- Closes the front of a phone clamp's shallow tray, and keeps the sliding jaw's two rods, with their long, thin springs, in their channels.
- Datum: the clamp's swivel axis and the tray's rim plane.
- Tray: 32 mm wide, from 20.9 mm above the axis to 43 mm below, with 1.2 mm corners.
- Springs: 4.2 mm across, upright at 12.2 mm either side, 0.6 mm behind the rim.
- Rods: one through each spring, 2.5 mm thick, with a 5.1 mm head under the spring that slides 0.15 mm behind the rim. The phone's push on the jaw tips the rods, and each head presses outward on the cover: up to 4 N, some 9 mm below the axis, with a phone 95 mm wide.
- A pocket in the tray's middle is 16 mm wide and 5.4 mm deep, from 19.1 mm above the axis to 38.7 mm below. On its centreline, bosses with 1.75 mm holes stand level with the rim, 15 mm above and 27 mm below the axis.
- A fixed jaw, 16.6 mm wide, crosses the rim from 39.7 mm below the axis downward.
- An M4 screw's tip stands 0.65 mm out of the rim on the axis.
- A phone's back may come to 2.6 mm in front of the rim.
- 100,000 a year.

The rods' heads press this cover outward with 8 N at most, between screws 42 mm apart. That bends it with 8 x 18 x 24 / 42 = 82 N mm, or 8 MPa in a flat plate 1.4 mm thick. ABS yields near 40 MPa, so the plate does the job. It leaves 1.2 mm to the thickest phone, and bows by about half of that at most.

Nothing may stand out toward the glass. The two ST2.2 screws are countersunk, and the plate's front edges have a 0.4 mm chamfer. On the axis a 5 mm hole gives room to the M4 screw's tip, which ends 0.75 mm below the surface.

The plate is 0.2 mm smaller than the tray all round, so a small error does not leave an edge overhanging. Two ribs on the inside, 44 mm long and 1.2 mm deep, fit the pocket with 0.15 mm a side. They set the cover straight before the screws go in and stiffen it along its length. A notch 17 mm wide at the foot clears the jaw.

The ribs and countersinks speak for a moulding over cut sheet. It releases in one straight pull.

The model, in CadQuery:

```python
"""Clamp cover. The swivel's axis is the y axis, z is up and the front faces -y; the tray's rim lies at y = -2.7."""

import cadquery as cq

CLEAR_D = 2.6
CLAMP_W, CLAMP_T, CLAMP_WALL, CLAMP_BOTTOM = 32, 8.2, 1.4, -43
CLAMP_RIM = CLAMP_WALL - CLAMP_T / 2
JAW_SHUT = 62
PHONE_W = 76
PAD_T = 1
LOWER_SEAT = -39.7
UPPER_SEAT = LOWER_SEAT + PHONE_W + 2 * PAD_T
JAW_ROOT_W = 16.6
BAR_BELOW = 3.4
CLAMP_TOP = UPPER_SEAT - BAR_BELOW - (PHONE_W - JAW_SHUT)
COVER_SCREWS = [15, -27]


def facing_front(y):
    """Sketch x and y are x and z; it extrudes toward -y."""
    return cq.Workplane("XZ", origin=(0, y, 0))


def clamp_plate(y, thickness, inset=0):
    return (
        facing_front(y)
        .center(0, (CLAMP_TOP + CLAMP_BOTTOM) / 2)
        .rect(CLAMP_W - 2 * inset, CLAMP_TOP - CLAMP_BOTTOM - 2 * inset)
        .extrude(thickness)
        .edges("|Y")
        .fillet(1.2)
    )


front = CLAMP_RIM - CLAMP_WALL
cover = clamp_plate(CLAMP_RIM, CLAMP_WALL, inset=0.2).faces("<Y").edges().chamfer(0.4)

jaw_notch = cq.Workplane(origin=(0, CLAMP_RIM, LOWER_SEAT + 0.2 - 5)).box(JAW_ROOT_W + 0.4, 10, 10)
cover = cover.cut(jaw_notch)

# ribs that set it in the tray
ribs = facing_front(CLAMP_RIM).center(0, -5).rarray(14.4, 1, 2, 1).rect(1.3, 44).extrude(-1.2)
cover = cover.union(ribs)

cover = (
    cover.copyWorkplane(facing_front(front))
    .pushPoints([(0, z) for z in COVER_SCREWS])
    .cskHole(CLEAR_D, 4.4, 90)
    .pushPoints([(0, 0)])
    .hole(5)  # the swivel screw's tip ends in here
)

result = cover
```
